A carrier's wheel rocker swings a few degrees on two of these pins, one a side, so 300 a year. Measure from the inner face of the rocker's boss, outward along the pin.

The boss has two bronze bushes, bore 25.03, at 1 to 21 mm and 46.5 to 69 mm. The frame's side plate has a reamed 25 mm hole and lies from 72 to 77 mm. Against its outer face sits a 5 mm keeper plate, whose straight edge passes 7.7 mm from the pin's axis. A cover closes the space at 97 mm.

The frame bears on the pin with up to 8 kN, across the axis. The pin goes in from outside when the heavy rocker is already in place, and it mustn't turn in the thin side plate. Expect some damp from floor washing.

The side plate loads the pin at 74.5 mm, and the outer bush carries it at about 56.5, so the lever is 18 mm. Then 8 kN gives 144 N m, and a 25 mm pin sees 94 MPa. Tempered 42CrMo4 takes that with a wide margin and gives the bushes a hard-wearing partner.

I turn it to 24.96 so that it slides through both the reamed plate and the bushes. Chamfers of 1 mm at both ends help it find the second bush. It is 90 mm long, which leaves 7 mm to the cover.

One milled slot, 5.2 wide and 5 deep, starts at 77 mm. Its floor is a flat 7.5 mm from the axis, so the keeper's edge stops the pin from both turning and sliding out. The 0.2 mm between them would still let the pin rock 1.2° each way in the side plate, so the keeper is pushed up against the flat before its M5 screws are tightened; its 5.5 mm holes allow that. The slot lies outside the side plate, where the pin carries no bending. The surface is blackened, which alone won't keep rust off in the damp, so the pin is oiled before it goes in and again at each service.

The model, in build123d:

```python
"""Pivot pin."""

from functools import cache
from build123d import *

SIDE_T = 5
FRAME_IN = 260
FRAME_OUT = FRAME_IN + SIDE_T
PIVOT_D = 25
BEAM_X = 188
PIN_LENGTH = 90
KEEPER_T = 5
KEEPER_DEPTH = 5


def outline(points, radius=0, plane=Plane.XY):
    """A polygon with rounded corners: one radius, or one for each corner."""
    radii = radius if isinstance(radius, (list, tuple)) else [radius] * len(points)
    with BuildSketch(plane, mode=Mode.PRIVATE) as s:
        with BuildLine():
            Polyline(*points, close=True)
        make_face()
        for p, r in zip(points, radii):
            if r:
                fillet(s.vertices().sort_by_distance((*p, 0))[0], r)
    return s.sketch


def block(length, width, z0, z1, at=(0, 0), radius=0, plane=Plane.XY, mode=Mode.ADD):
    with BuildSketch(plane.offset(z0), mode=Mode.PRIVATE) as s:
        with Locations(*(at if isinstance(at, list) else [at])):
            RectangleRounded(length, width, radius) if radius else Rectangle(length, width)
    extrude(s.sketch, z1 - z0, dir=plane.z_dir, mode=mode)


def turned(profile, radius=0):
    """Revolves (diameter, z) about the z axis."""
    revolve(outline([(d / 2, z) for d, z in profile], radius, Plane.XZ), Axis.Z)


PIN_PROFILE = [(0, 0), (PIVOT_D - 2.04, 0), (PIVOT_D - 0.04, 1), (PIVOT_D - 0.04, PIN_LENGTH - 1), (PIVOT_D - 2.04, PIN_LENGTH), (0, PIN_LENGTH)]
KEEPER_SLOT = FRAME_OUT - BEAM_X  # from the pin's inner end


@cache
def make_pivot_pin():
    with BuildPart() as p:
        turned(PIN_PROFILE)
        block(2 * PIVOT_D, PIVOT_D, KEEPER_SLOT, KEEPER_SLOT + KEEPER_T + 0.2, (0, KEEPER_DEPTH - PIVOT_D), mode=Mode.SUBTRACT)
    return p.part


result = make_pivot_pin()
```
